A hired-out warehouse robot needs a cover on its left side that one person can take off to reach the drive wheel, with no other panel disturbed. Sizes in mm, from the robot's middle and the ground.
- Outer face at 458 from the centreline, top face at 200, level with the end covers' ledges. The end covers stop 370.5 ahead of and behind the middle.
- Lower edge at 34, level with the end covers'. It hangs past the frame's floor plate, which lies from 30 to 38 high and ends 455 from the centreline.
- Frame rail: top at 198, out to 411 from the centreline. A packing strip covers it up to 394.
- Two posts with M4 threads end at 456, 240 ahead and behind, 94 high. The welded frame scatters by 0.5.
- A charging socket with a 22 thread, 305 ahead and 130 high.
- A 160 × 30 vent strip is bonded on top, centred 200 ahead and 429 out, over a speaker.
- Hands touch the edges.
- 200 a year.

One folded sheet gives both the side and the top. I use 2 mm aluminium 5052, which folds without cracking and is light to lift off.

The top flange reaches in to 395 mm. It laps the frame rail by 16 mm and stops 1 mm short of the packing, so the cover pulls straight out. Two M4 screws hold it. Their 5.5 mm holes allow 0.75 mm each way, more than the frame's scatter. The cover is 739 mm long, which leaves a 1 mm seam at each end.

The fold has a 4 mm outside radius. The socket gets a 22.3 mm hole. Under the vent strip I cut 148 × 20 mm, which leaves a rim of 5 to 6 mm to bond on.

Edges are broken by 0.3 mm. The sheet is too large to tumble, so the flat blank is brushed before it is folded and coated white.

The part in CadQuery (millimetres):

```python
"""Left cover. x runs outward from its outer face, which stands 458 from the robot's middle; y runs backward from the middle, and z up from the ground."""

import cadquery as cq

SHELL_W = 916
SKIN = 2
SHELL_Z = 34
LEDGE_Z = 200
LEDGE_R = 4
SEAM_Y, SEAM_GAP = 370, 1  # the end covers meet the side covers where the bumpers end
COVER_SCREW_Z = 94
STRIP_L = 160
STRIP_W = 30
SIDE_STRIP = (429, -200)
SOCKET = (-305, 130)
SIDE_SCREW_Y = 240  # the two screws' distance ahead of and behind the middle
EDGE_BREAK = 0.3  # on the cut edges that a hand meets
SIDE = SHELL_W / 2
COVER_HOLE = 5.5
BUTTON_HOLE = 22.3
TRAY_X = 380
PACKING_W = 22
SILL_IN = TRAY_X - 8
COVER_IN = SILL_IN + PACKING_W + 1


def is_cut_edge(edge):
    """The edges of a sheet's outline and openings, on both faces. Round holes, which heads and bezels cover, are left out."""
    if edge.IsClosed() or abs(edge.Length() - SKIN) < 0.01:
        return False
    c = edge.Center()
    # the lines where the bend runs into the flats are not cut edges
    on_bend = abs(c.y) < 1 and c.x > -LEDGE_R - 1 and c.z > LEDGE_Z - LEDGE_R - 1
    return not on_bend


length = 2 * SEAM_Y - SEAM_GAP
ledge_x = COVER_IN - SIDE

cover = (
    cq.Workplane("XZ", origin=(0, length / 2, 0))
    .moveTo(0, SHELL_Z)
    .lineTo(0, LEDGE_Z - LEDGE_R)
    .tangentArcPoint((-LEDGE_R, LEDGE_Z), relative=False)
    .lineTo(ledge_x, LEDGE_Z)
    .lineTo(ledge_x, LEDGE_Z - SKIN)
    .lineTo(-LEDGE_R, LEDGE_Z - SKIN)
    .tangentArcPoint((-SKIN, LEDGE_Z - LEDGE_R), relative=False)
    .lineTo(-SKIN, SHELL_Z)
    .close()
    .extrude(length)
)

button_hole = cq.Workplane("YZ").pushPoints([SOCKET]).circle(BUTTON_HOLE / 2).extrude(-SKIN)
screw_holes = (
    cq.Workplane("YZ")
    .pushPoints([(y, COVER_SCREW_Z) for y in (-SIDE_SCREW_Y, SIDE_SCREW_Y)])
    .circle(COVER_HOLE / 2)
    .extrude(-SKIN)
)
strip_opening = (
    cq.Workplane("XY", origin=(SIDE_STRIP[0] - SIDE, SIDE_STRIP[1], LEDGE_Z))
    .rect(STRIP_W - 10, STRIP_L - 12)
    .extrude(-SKIN)
    .edges("|Z")
    .fillet(3)
)

cover = cover.cut(button_hole).cut(screw_holes).cut(strip_opening)
result = cover.edges().filter(is_cut_edge).chamfer(EDGE_BREAK)
```
